- Holds a robot's main cable bundle where it arches over from the swing axis. It turns with the frame.
- Datum: midpoint between two M6 threads, 14 mm deep and 190 mm apart, in a level iron floor.
- Both cable lines stand upright, 65 mm in front of the threads' line and 85 mm to either side of the datum.
- One side has a clamp, 60 mm wide, with two M6 screws 44 mm apart. The other has a loose guide, 76 mm wide, with screws 62 mm apart. Both screw pairs are level, 115 mm above the floor, and both blocks need 40 mm from their seat to the cable line.
- The floor is machined from 15 mm behind the threads to 29 mm in front, over 248 mm, centred 3 mm toward the guide.
- A fitter may lean on it with 200 N at clamp height.
- 300 a year, in a dusty, damp mill.

Two upright seats above a level floor make a simple angle, so one laser-cut blank with one bend does the job. At 300 a year it needs no tool of its own. The material is S235, 4 mm thick, bent at a 4 mm radius and then zinc-plated against the damp.

The clamps need 40 mm to the cable line, which puts the leg's face 25 mm in front of the floor screws. The foot therefore runs backward, away from the cables, and a key can reach its screws from above. It ends about 12 mm behind them, within the machined strip.

The leg is 238 mm wide, which reaches to the outer edge of each block, and rises to 133 mm. If a fitter leans on it, the bend sees 200 × 115 / (238 × 4² / 6) = 36 MPa, far below yield. All holes are 6.6 mm, so the blocks can shift slightly to suit the bundle. The corners have 10 mm radii, which spares cable jackets and hands.

The model, in OpenSCAD:

```openscad
// Cable bracket. z = 0 is the floor, x points to the front and y toward the guide.
//
// The origin lies 21.3 mm in front of the midpoint between the floor screws.

$fn = 96;
eps = 0.1;

CLEARANCE = 6.6;  // M6
FLOOR = 405;
// the main cable bundle rises from the swing axis through a loose guide, and arches down into its clamp
ARCH_Z = 520;
ARCH_SPAN = 170;
BRACKET_SCREWS = [-95, 95];
CLAMP_HEIGHT = 40;
CLAMP_SCREWS = 44;
CLAMP_WIDTH = 60;
GUIDE_SCREWS = 62;
GUIDE_WIDTH = 76;
PANEL_T = 4;

radius = PANEL_T;
half = PI / 4 * (radius + 0.38 * PANEL_T);
SETBACK = radius + PANEL_T - half;  // from the bend line to the outside of the leg, in 4 mm sheet bent at a radius of 4

rear = -33;
right = -(ARCH_SPAN + CLAMP_WIDTH) / 2;
left = (ARCH_SPAN + GUIDE_WIDTH) / 2;
screw_z = ARCH_Z - FLOOR;
top = screw_z + 14 + SETBACK;
corner = 10;

module oblong(x0, x1, y0, y1, r) {
    translate([x0 + r, y0 + r])
        offset(r = r)
            square([x1 - x0 - 2 * r, y1 - y0 - 2 * r]);
}

function bend(r, from, to, steps = 24) =
    [for (i = [0 : steps])
        let (a = from + (to - from) * i / steps)
        [-half + r * cos(a), radius + PANEL_T + r * sin(a)]];

// The side view of the folded sheet, x to the front and y up.
module section() {
    polygon(concat(
        [[rear - eps, 0]],
        bend(radius + PANEL_T, -90, 0),
        [[SETBACK, top + eps], [SETBACK - PANEL_T, top + eps]],
        bend(radius, 0, -90),
        [[rear - eps, PANEL_T]]
    ));
}

// A sheet folded up by a right angle, with rounded corners at the ends of the foot and the leg.
module angle_bracket() {
    intersection() {
        translate([0, left + eps, 0])
            rotate([90, 0, 0])
                linear_extrude(left - right + 2 * eps)
                    section();
        translate([0, 0, -eps])
            linear_extrude(top + 2 * eps)
                oblong(rear, SETBACK + 2 * corner, right, left, corner);
        translate([rear - eps, 0, 0])
            rotate([90, 0, 90])
                linear_extrude(SETBACK - rear + 2 * eps)
                    oblong(right, left, -2 * corner, top, corner);
    }
}

module clamp_screws(y, spacing) {
    for (side = [-1, 1])
        translate([SETBACK - PANEL_T - 1, y + side * spacing / 2, screw_z])
            rotate([0, 90, 0])
                cylinder(d = CLEARANCE, h = PANEL_T + 2);
}

difference() {
    angle_bracket();

    // floor screws
    for (y = BRACKET_SCREWS)
        translate([CLAMP_HEIGHT + SETBACK - 65, y, -1])
            cylinder(d = CLEARANCE, h = PANEL_T + 2);

    // clamp screws
    clamp_screws(-ARCH_SPAN / 2, CLAMP_SCREWS);
    clamp_screws(ARCH_SPAN / 2, GUIDE_SCREWS);
}
```
